Between a small valve ball and the spring that holds it shut, a jack's overload valve needs a piece to carry the force across and keep both in line.
- Datum: the edge of the 1.5 mm seat hole. A 7.5 mm bore runs away from it, joined to the hole by a drill-point cone 1.8 mm deep.
- The ball is 2.5 mm and its centre lies 1 mm from the datum.
- The spring's near end lies 4.9 mm from the datum. It is 7.2 mm outside and 4.4 mm inside.
- Force 113 N, rising as the ball lifts by up to 0.8 mm.
- Spilled oil must get past it freely.
- 4,000 a year, running in oil.

It's a small turned button in free-cutting steel, bathed in oil, so it needs no coating.

The 3 mm thick disc is 7.2 mm across. The bore guides it, and the gap round it is 3.5 mm², twice the area of the 1.5 mm seat hole, so it doesn't throttle the spill.

A conical dimple 0.5 mm deep centres the ball. On the other side a peg 4 mm thick and 3 mm long centres the spring.

The front edge has a 1 mm chamfer. A square edge would stand only about 0.2 mm off the cone round the seat. If the ball beds into its seat, that gap shrinks, and the disc could land on the cone and take the spring's force off the ball.

CAD program (CadQuery, mm):

```python
"""Follower. z = 0 is the disc's front face, 1.94 mm from the edge of the seat hole; z runs away from the seat."""

from math import pi, tan
import cadquery as cq

LEAD_IN = 1
FOLLOWER_D, FOLLOWER_T, PEG_D, PEG_L, DIMPLE = 7.2, 3, 4, 3, 0.5

follower = (
    cq.Workplane("XY")
    .circle(FOLLOWER_D / 2)
    .extrude(FOLLOWER_T)
    .faces("<Z")
    .edges()
    .chamfer(LEAD_IN)  # clears the cone round the seat
)
peg = cq.Workplane("XY", origin=(0, 0, FOLLOWER_T)).circle(PEG_D / 2).extrude(PEG_L)
dimple = (
    cq.Workplane("XZ")
    .polyline([(0, 0), (DIMPLE * tan(pi / 3), 0), (0, DIMPLE)])
    .close()
    .revolve(360, (0, 0), (0, 1))
)

result = follower.union(peg).cut(dimple)
```
